Please design the front shield of a servo motor; 3,000 a year, coolant outside, 110 mm of width. z = 0 is its mounting face, positive rearward; angles anticlockwise from the top, seen from behind.

The machine takes a 95 j6 pilot, 3 high, and M8 screws through 9 mm holes on circle 115 at 45° and every 90°. It wants M4 threads, 5 deep, on circle 40 at 0° and every 90°.

A tube, 98 outside and 86 bore, ends at z 9; its 3 mm dowel stands out 3.5 at radius 46, 225°. A 17 x 40 x 12 bearing sits at z 12–24 with 500 N radial and 200 N axial, both ways. In front of it a circlip and a shim, up to 24 across, turn with the shaft from z 10.5. A 17 x 28 x 5 seal sits at z 3.5–8.5.

Four M5 tie screws with 4.5 shanks, circle 75 at 0° and every 90°, press 10.8 washers onto z 4 with 3 kN each, and need sealing. The winding, 54.8 inside, starts at z 21; the rotor at z 30.

Bosses, ribs and a deep hub would be slow to mill 3,000 times a year, so this is an A380 die casting, turned on both sides and then drilled and tapped.

The flange is 99 square and 7.5 thick. Inside the pilot a recess 83 across leaves a 3.5 mm web, and four ribs join the hub to four 15 mm bosses for the tie screws. Under each washer seat a gland 6.9 across and 2.15 deep takes an O-ring round the screw.

The hub is 46 outside, which gives 3 mm round the bearing and clears the winding by more than 4. It ends at z 28, 2 mm short of the rotor. A shoulder in front of the bearing and a ring groove behind it take axial load both ways; a 0.5 shim between bearing and ring takes up the end play. The bearing seat and the tube's spigot both open to the rear, so one chucking can cut them true to each other. The spigot has its own O-ring groove.

CAD program (FreeCAD, mm):

```python
"""Front shield."""

import FreeCAD as App
import Part
from FreeCAD import Vector
from math import cos, radians, sin, tan

STOCK = 0.5  # left on castings where they are machined
LEAD = 0.5  # lead-in chamfer
SPIGOT_PLAY = 0.04  # H7/g6
SPIGOT_LENGTH = 6
END_PLAY = 0.1  # behind circlips and retaining rings that have no shim or spring
PIN_PLAY = 0.03
DOWEL, DOWEL_STAND = (3, 8), 3.5  # ISO 2338
CLEARANCE = {2.5: 2.9, 3: 3.4, 4: 4.5, 5: 5.5}
PITCH = {2.5: 0.45, 3: 0.5, 4: 0.7, 5: 0.8, 10: 0.75}
CORD_GROOVE_W = 2.15
CORD_GROOVE_DEPTH = 1.2
QUARTERS = (0, 90, 180, 270)
FLANGE_W, FLANGE_T, FLANGE_CORNER = 99, 7.5, 9
PILOT_D, PILOT_H = 95, 3  # j6
MOUNT_CIRCLE, MOUNT_D = 115, 9
MOUNT_ANGLES = (45, 135, 225, 315)
RECESS_D, RECESS_Z = 83, 5
WEB_Z = 8.5
HUB_D, HUB_FRONT_Z, HUB_REAR_Z = 46, 1, 28
HUB_HOLE_CIRCLE, HUB_HOLE_DEPTH = 40, 5
FACE_RIB_W, FACE_RIB_Z = 7, 1.5
TIE_CIRCLE, TIE_BOSS_D, TIE_BOSS_Z, TIE_SINK_D, TIE_SEAT_Z = 75, 15, -2, 11, 4
TIE_SHANK_D = 4.5
TIE_GLAND_D, TIE_GLAND_Z = TIE_SHANK_D + 2 * CORD_GROOVE_DEPTH, TIE_SEAT_Z + CORD_GROOVE_W
SHIELD_PIN_RADIUS, SHIELD_PIN_ANGLE = 46, 225  # the dowel that clocks the tube to the flange
SEAL_D = 28
SEAL_W = 5
SEAL_Z = 3.5
FRONT_BEARING = (17, 40, 12)  # 6203
FRONT_BEARING_Z = 12
SEAL_STOP_D, SEAL_STOP_Z = 26, SEAL_Z + SEAL_W
FRONT_RELIEF_D, FRONT_RELIEF_Z = 34, SEAL_STOP_Z + 1
FRONT_RING = (42.5, 1.75, 2)  # DIN 472 ring 40: groove, thickness, groove width
SHIM_T = 0.5
FRONT_SPIGOT_BORE = 81
TUBE_D = 98
TUBE_BORE = 86
TUBE_FRONT_Z = 9


def polar(radius, angle):
    return (-radius * sin(radians(angle)), radius * cos(radians(angle)))


def circle_of(diameter, angles):
    return [polar(diameter / 2, a) for a in angles]


def draft(depth, angle=2):
    return depth * tan(radians(angle))


def on(shape, plane_z, way, points):
    """Copies of a shape on a plane across the axis, looking rearward (1) or forward (-1)."""
    turn = App.Rotation(Vector(1, 0, 0), 0 if way == 1 else 180)
    return [shape.transformed(App.Placement(Vector(x, y, plane_z), turn).toMatrix()) for x, y in points]


def outline(points):
    """A closed outline; a third number rounds that corner."""
    corners = [Vector(p[0], p[1], 0) for p in points]
    starts, ends, arcs = [], [], []
    for i, (x, y, *corner) in enumerate(points):
        p = corners[i]
        if not corner:
            starts.append(p)
            ends.append(p)
            arcs.append(None)
            continue
        r = corner[0]
        a = (corners[i - 1] - p).normalize()
        b = (corners[(i + 1) % len(corners)] - p).normalize()
        half = a.getAngle(b) / 2
        start, end = p + a * (r / tan(half)), p + b * (r / tan(half))
        middle = p + (a + b).normalize() * (r / sin(half) - r)
        starts.append(start)
        ends.append(end)
        arcs.append(Part.Arc(start, middle, end).toShape())
    edges = []
    for i, arc in enumerate(arcs):
        edges.append(Part.LineSegment(ends[i - 1], starts[i]).toShape())
        if arc:
            edges.append(arc)
    return Part.Wire(edges)


def section(contour, to_radius=None):
    """The half section of a round piece, or what lies between a contour and a radius."""
    ends = [] if to_radius is None else [(to_radius, contour[-1][1]), (to_radius, contour[0][1])]
    return Part.Face(outline([*contour, *ends]).rotated(Vector(0, 0, 0), Vector(1, 0, 0), 90))


def ring_section(bore, outside, z0, z1):
    return section([(bore / 2, z0), (outside / 2, z0), (outside / 2, z1), (bore / 2, z1)])


def revolved(face):
    return face.revolve(Vector(0, 0, 0), Vector(0, 0, 1), 360)


def tapered(length, width, z0, z1, angle, corner=None):
    """A drafted block that is full size at z0 and narrows towards z1."""
    wires = []
    for z, inset in ((z0, 0), (z1, draft(abs(z1 - z0), angle))):
        x, y = length / 2 - inset, width / 2 - inset
        rounding = (corner - inset,) if corner else ()
        points = [(*p, *rounding) for p in ((-x, -y), (x, -y), (x, y), (-x, y))]
        wires.append(outline(points).translated(Vector(0, 0, z)))
    return Part.makeLoft(wires, True, True)


def drill_depth(thread, depth):
    return depth + 2 * PITCH[thread]


def tapped(thread, depth):
    """A blind tapped hole below z = 0, with the tap drill's run-out and point."""
    core, floor = (thread - PITCH[thread]) / 2, -drill_depth(thread, depth)
    return revolved(section([(0, 0), (thread / 2, 0), (thread / 2, -depth), (core, -depth), (core, floor), (0, floor - core * tan(radians(31)))]))


def plain(diameter, depth):
    """A plain hole below z = 0."""
    return Part.makeCylinder(diameter / 2, depth + 1, Vector(0, 0, -depth))


def boss(diameter, height, angle=2):
    """A drafted boss on z = 0."""
    return Part.makeCone(diameter / 2 + draft(height, angle), diameter / 2, height)


def spigot(seat, shoulder_z, way, play=SPIGOT_PLAY, length=SPIGOT_LENGTH):
    """The contour of a spigot from its end to its shoulder; way is the side of the shoulder on which it stands."""
    r, end = (seat - play) / 2, shoulder_z + way * length
    return [(r - LEAD, end), (r, end - way * LEAD), (r, shoulder_z)]


def cord_z(shoulder_z, way):
    return shoulder_z + way * SPIGOT_LENGTH / 2


def cord_groove(seat, shoulder_z, way):
    """(root diameter, from z, to z) of the O-ring groove in a spigot."""
    z = cord_z(shoulder_z, way)
    return (seat - 2 * CORD_GROOVE_DEPTH, z - CORD_GROOVE_W / 2, z + CORD_GROOVE_W / 2)


def circlip_groove(clip, face_z, way, play=END_PLAY):
    """(root diameter, from z, to z) of the groove whose circlip bears on face_z."""
    root, thickness, width = clip
    far = face_z + way * (thickness + play)
    return (root, *sorted((far, far - way * width)))


FRONT_BEARING_END_Z = FRONT_BEARING_Z + FRONT_BEARING[2]
FRONT_FACE = [(RECESS_D / 2 - 1, -PILOT_H), (PILOT_D / 2 - LEAD, -PILOT_H), (PILOT_D / 2, LEAD - PILOT_H), (PILOT_D / 2, 0), (FLANGE_W * 0.7, 0)]
FRONT_SPIGOT = [(FRONT_SPIGOT_BORE / 2 - 1, TUBE_FRONT_Z + SPIGOT_LENGTH), *spigot(TUBE_BORE, TUBE_FRONT_Z, 1), (TUBE_D / 2 + 1, TUBE_FRONT_Z)]
FRONT_BORES = [
    (FRONT_BEARING[1] / 2 + LEAD, HUB_REAR_Z), (FRONT_BEARING[1] / 2, HUB_REAR_Z - LEAD), (FRONT_BEARING[1] / 2, FRONT_BEARING_Z),
    (FRONT_RELIEF_D / 2, FRONT_BEARING_Z), (FRONT_RELIEF_D / 2, FRONT_RELIEF_Z), (SEAL_STOP_D / 2, FRONT_RELIEF_Z),
]
SEAL_BORE = [(SEAL_D / 2 + LEAD, HUB_FRONT_Z), (SEAL_D / 2, HUB_FRONT_Z + LEAD), (SEAL_D / 2, SEAL_STOP_Z), (SEAL_STOP_D / 2, SEAL_STOP_Z)]
FRONT_CORD_GROOVE = cord_groove(TUBE_BORE, TUBE_FRONT_Z, 1)
FRONT_RING_GROOVE = circlip_groove(FRONT_RING, FRONT_BEARING_END_Z + SHIM_T, 1, 0)
SHIELD_PIN = polar(SHIELD_PIN_RADIUS, SHIELD_PIN_ANGLE)


def front_shield_casting():
    pilot, seal, seat, spigot_r = PILOT_D / 2 + STOCK, SEAL_D / 2 - STOCK, FRONT_BEARING[1] / 2 - STOCK, TUBE_BORE / 2 + STOCK
    nose, spigot_end, shoulder = -PILOT_H - STOCK, TUBE_FRONT_Z + SPIGOT_LENGTH + STOCK, FRONT_BEARING_Z + STOCK
    relief, collar, stop = FRONT_RELIEF_Z + STOCK, TUBE_FRONT_Z + STOCK, SEAL_STOP_D / 2 - STOCK
    flange = tapered(FLANGE_W, FLANGE_W, FLANGE_T, -STOCK, 2, FLANGE_CORNER)
    flange = flange.cut(revolved(ring_section(0, RECESS_D + 2, -1, FLANGE_T)))
    body = revolved(section([
        (seal, HUB_FRONT_Z), (HUB_D / 2, HUB_FRONT_Z), (HUB_D / 2 + 0.3, RECESS_Z, 1), (RECESS_D / 2 - 0.5, RECESS_Z, 1.5), (RECESS_D / 2, nose),
        (pilot, nose), (pilot + 0.2, -STOCK), (pilot + 0.2, FLANGE_T), (TUBE_D / 2, FLANGE_T), (TUBE_D / 2 - 0.1, collar), (spigot_r + 0.3, collar), (spigot_r, spigot_end),
        (FRONT_SPIGOT_BORE / 2 + 0.2, spigot_end), (FRONT_SPIGOT_BORE / 2 - 0.2, WEB_Z), (HUB_D / 2 + 0.8, WEB_Z, 1.5), (HUB_D / 2, HUB_REAR_Z + STOCK),
        (seat + 0.2, HUB_REAR_Z + STOCK), (seat - 0.5, shoulder, 0.8), (FRONT_RELIEF_D / 2 - STOCK, shoulder), (FRONT_RELIEF_D / 2 - STOCK - 0.1, relief, 0.8),
        (stop, relief), (stop - 0.15, SEAL_STOP_Z - STOCK), (seal - 0.45, SEAL_STOP_Z - STOCK),
    ]))
    casting = flange.fuse(body).removeSplitter()
    casting = casting.fuse(on(boss(TIE_BOSS_D, RECESS_Z + 1 - TIE_BOSS_Z, 3), RECESS_Z + 1, -1, circle_of(TIE_CIRCLE, QUARTERS))).removeSplitter()
    rib = tapered((TIE_CIRCLE - HUB_D) / 2, FACE_RIB_W, RECESS_Z + 1, FACE_RIB_Z, 5)
    rib = rib.translated(Vector((HUB_D + TIE_CIRCLE) / 4 - 2, 0, 0))
    casting = casting.fuse([rib.rotated(Vector(0, 0, 0), Vector(0, 0, 1), a) for a in QUARTERS]).removeSplitter()
    casting = casting.cut(on(boss(TIE_SINK_D - 1.5, TIE_SEAT_Z - STOCK - nose, 5), nose, 1, circle_of(TIE_CIRCLE, QUARTERS)))
    # cored leads for the tap drill
    return casting.cut(on(boss(2.5, HUB_HOLE_DEPTH + 1, 3), HUB_FRONT_Z, 1, circle_of(HUB_HOLE_CIRCLE, QUARTERS)))


shield = front_shield_casting()
shield = shield.cut(revolved(section([*FRONT_FACE, (FRONT_FACE[-1][0], -10), (FRONT_FACE[0][0], -10)])))
shield = shield.cut(revolved(section([*FRONT_SPIGOT, (FRONT_SPIGOT[-1][0], 20), (FRONT_SPIGOT[0][0], 20)])))
shield = shield.cut(revolved(ring_section(0, HUB_D + 2, HUB_REAR_Z, HUB_REAR_Z + 1)))
shield = shield.cut(revolved(section([*FRONT_BORES, *SEAL_BORE[::-1]], 0)))
shield = shield.cut(revolved(ring_section(FRONT_CORD_GROOVE[0], TUBE_D, *FRONT_CORD_GROOVE[1:])))
shield = shield.cut(revolved(ring_section(0, *FRONT_RING_GROOVE)))
shield = shield.cut(on(plain(MOUNT_D, FLANGE_T + 1), 0, -1, circle_of(MOUNT_CIRCLE, MOUNT_ANGLES)))
for diameter, floor_z in ((TIE_SINK_D, TIE_SEAT_Z), (TIE_GLAND_D, TIE_GLAND_Z), (CLEARANCE[5], WEB_Z + 1)):
    shield = shield.cut(on(plain(diameter, floor_z - TIE_BOSS_Z), TIE_BOSS_Z, -1, circle_of(TIE_CIRCLE, QUARTERS)))
shield = shield.cut(on(plain(DOWEL[0] + PIN_PLAY, DOWEL_STAND + 1), TUBE_FRONT_Z, 1, [SHIELD_PIN]))
shield = shield.cut(on(tapped(4, HUB_HOLE_DEPTH), HUB_FRONT_Z, -1, circle_of(HUB_HOLE_CIRCLE, QUARTERS)))

result = shield.removeSplitter()
Part.show(result)
```
